- Job: gives a 270 g robot car its grip on smooth, sometimes dusty indoor floors.
- Datum: axle z, the rim's middle plane z = 0, the car toward -z. The axle runs 21.5 mm above the floor.
- Rim: a flange 35 mm across and 1.2 mm wide at z = 0, with bevelled lugs on both sides, 34.8 mm across at most, that end at z = ±4.1.
- Drum under the lugs: 26.2 mm across, continuing to z = 6.1. On the car's side, teeth of about the same diameter continue to z = -7.3.
- Room: from z = -10 to z = 15.
- Loads: 0.7 N of weight, 1.3 N of drive at the tread, and a 30 N knock.
- Speed: up to 440 rpm.
- It must go on and come off by hand, without glue.
- Quantity: 4,000 a year.

Grip and a fit without glue both point to natural rubber. The tyre is moulded 42.2 mm across and 18 mm wide; on the rim it is 43 mm across, twice the axle height.

It is a hollow shell, so the tread can give: 1.6 mm of rubber under the grooves and 2.4 mm in the sidewalls. An inner ridge rests on the flange and carries the tread. The beads lie against both sides of the rim. All bores are 1 mm under the rim's diameters, so the tyre holds by its own stretch. To pass the flange, the 25.2 mm bore stretches by 39 %.

That stretch also swells the tread. The ridge goes from 34 to 35 mm on the flange. Rubber keeps its volume, so the tread goes from 42.2 mm to √(42.2² + 35² − 34²) = 43.0 mm, and the axle runs at 21.5 mm. A tyre moulded at 43 mm would swell to about 43.8 mm and lift the axle about 0.4 mm too high.

Twenty S-shaped grooves, 2 mm wide and 1.2 mm deep, cross the tread.

I compression mould it in two halves that part at a thin centre rib, with a loose core for the hollow. The core is 36.6 mm across, so the cured tyre stretches by 45 % to come off it, which natural rubber takes easily.

CAD program (CadQuery, mm):

```python
"""Tyre. As moulded, before it is stretched over the hub. Axis z, its middle on z = 0."""

import cadquery as cq

SIDES = (-1, 1)  # the two flanks of a groove
TYRE_D = 42.2  # swells to 43 on the rim
TYRE_W = 18
TYRE_SHOULDER = 3.8
TYRE_LIP = 1.2  # flare of the bore
TYRE_CROWN = 1.6  # under the grooves
TYRE_WALL = 2.4
TYRE_BEAD = 2.2
TYRE_STRETCH = 1  # its bores are this much under the hub
TYRE_RIDGE_W = 2.4  # the inner ridge that lies on the rim
TREAD_DEPTH = 1.2
TREAD_GROOVES = 20
GROOVE_W = 2
GROOVE_SWING = 1.3
TREAD_RIB_W = 0.8
TREAD_RIB_H = 0.8
RIM_D = 35
RIM_W = 8.2
DRUM_D = 26.2


def revolved(profile):
    """A sketch of radius and height, turned about z."""
    return cq.Workplane("XZ").placeSketch(profile).revolve(360, (0, 0, 0), (0, 1, 0))


def tread_groove():
    """One S-shaped groove across the tread at +x."""
    wave = [(0, -TYRE_W / 2 - 1), (GROOVE_SWING, -TYRE_W / 4), (0, 0), (-GROOVE_SWING, TYRE_W / 4), (0, TYRE_W / 2 + 1)]
    front, back = ([(y + side * GROOVE_W / 2, z) for y, z in wave] for side in SIDES)
    return (
        cq.Workplane("YZ")
        .workplane(offset=TYRE_D / 2 + 1)
        .moveTo(*front[0])
        .threePointArc(front[1], front[2])
        .threePointArc(front[3], front[4])
        .lineTo(*back[4])
        .threePointArc(back[3], back[2])
        .threePointArc(back[1], back[0])
        .close()
        .extrude(-TYRE_SHOULDER - 2)
    )


def tyre_room():
    """The hollow under the tread and the gap between the beads, which grip the rim's sides."""
    inner, outer = DRUM_D / 2 + TYRE_BEAD, TYRE_D / 2 - TREAD_DEPTH - TYRE_CROWN
    profile = (
        cq.Sketch()
        .push([((inner + outer) / 2, 0)])
        .rect(outer - inner, TYRE_W - 2 * TYRE_WALL)
        .reset()
        .vertices()
        .fillet(1.2)
        .reset()
        .push([((inner + 1) / 2, 0)])
        .rect(inner + 1, RIM_W)
        .reset()
        .push([((RIM_D - TYRE_STRETCH + TYRE_WALL) / 2, 0)])
        .rect(TYRE_WALL, TYRE_RIDGE_W, mode="s")
        .reset()
        .clean()
    )
    return revolved(profile)


crown, floor = TYRE_D / 2, TYRE_D / 2 - TREAD_DEPTH
tread_t = TYRE_SHOULDER + 0.3
tread = (
    cq.Sketch()
    .push([(crown - tread_t / 2, 0)])
    .rect(tread_t, TYRE_W)
    .reset()
    .vertices(">X")
    .fillet(TYRE_SHOULDER)
    .reset()
)
tyre = revolved(tread)
groove = tread_groove()
for i in range(TREAD_GROOVES):
    tyre = tyre.cut(groove.rotate((0, 0, 0), (0, 0, 1), i * 360 / TREAD_GROOVES))

carcass_t = floor - (DRUM_D - TYRE_STRETCH) / 2
carcass = (
    cq.Sketch()
    .push([(floor - carcass_t / 2, 0)])
    .rect(carcass_t, TYRE_W)
    .reset()
    .vertices(">X")
    .fillet(TYRE_SHOULDER - TREAD_DEPTH + 0.2)
    .reset()
    .vertices("<X")
    .fillet(TYRE_LIP)
    .reset()
    .push([(floor, 0)])
    .rect(2 * TREAD_RIB_H, TREAD_RIB_W)
    .reset()
    .clean()
)
tyre = tyre.union(revolved(carcass)).cut(tyre_room())

result = tyre
```
